Children switch a toy robot on at the back of its head, and this part passes the finger's push of about 2 N to a slide switch inside. Measured outward from the switch's face, its knob is 3 × 3 mm and 5 mm high, and moves 1.5 mm each way from the middle; the head's shell begins between 6.1 and 7 mm, and its outside lies at 7.7 mm in a shallow dish. The shell's slot is 10 mm long and 5.2 mm high. The part must not come out of the slot or leave it open at either end of the travel; 100,000 a year.

A finger needs something larger than a 3 mm knob, and the slot needs a cover that moves with it. One small ABS moulding does both.

The grip is 6.4 × 4.8 mm. At full travel it reaches 3.2 + 1.5 = 4.7 mm from the middle, inside the slot's 5 mm, so the switch's own stops end the movement. It stands 2.2 mm out of the dish and has three shallow grooves for the fingertip.

Under the shell lies a flange, 13.4 × 7 mm and 1 mm thick. At the end of travel it still reaches 6.7 − 1.5 = 5.2 mm on the trailing side, so the slot stays covered. The flange also keeps the slider captive, with no fastener.

A square socket takes the knob. It starts at 3.06 mm and narrows with its draft, so it slips on easily and nips the knob's outer end. Its walls are about 1.2 mm thick.

CAD program (CadQuery, mm):

```python
"""Switch slider. About the switch's knob; z points out of the head, from the switch's face."""

import cadquery as cq

WALL = 1.8
RIB = 1.2
BOSS_DRAFT = 0.6
GAP = 0.1
SLIDER, SLIDER_TOP = (6.4, 4.8), 9.9
SLIDER_FLANGE, SLIDER_FLANGE_Z = (13.4, 7), (5.1, 6.1)
KNOB = 3  # the switch's square knob


def centred(size, radius=1):
    return cq.Sketch().rect(*size).vertices().fillet(radius).reset()


under, over = SLIDER_FLANGE_Z

flange = (
    cq.Workplane("XY", origin=(0, 0, under))
    .placeSketch(centred(SLIDER_FLANGE, 0.8))
    .extrude(over - under)
)
boss = (
    cq.Workplane("XY", origin=(0, 0, over))
    .placeSketch(centred(SLIDER, 0.6))
    .extrude(SLIDER_TOP - over, taper=BOSS_DRAFT)
)
socket = (
    cq.Workplane("XY", origin=(0, 0, under))
    .placeSketch(centred((KNOB + 2 * RIB, KNOB + 2 * RIB), 0.6))
    .extrude(2 * GAP - under, taper=BOSS_DRAFT)
)
pocket = (
    cq.Workplane("XY")
    .rect(KNOB + 0.06, KNOB + 0.06)
    .extrude(SLIDER_TOP - WALL, taper=BOSS_DRAFT)
)
grooves = (
    cq.Workplane("XZ")
    .pushPoints([(x, SLIDER_TOP + 0.2) for x in (-1.8, 0, 1.8)])
    .circle(1 / 2)
    .extrude(4, both=True)
)

result = flange.union(boss).union(socket).cut(pocket).cut(grooves)
```
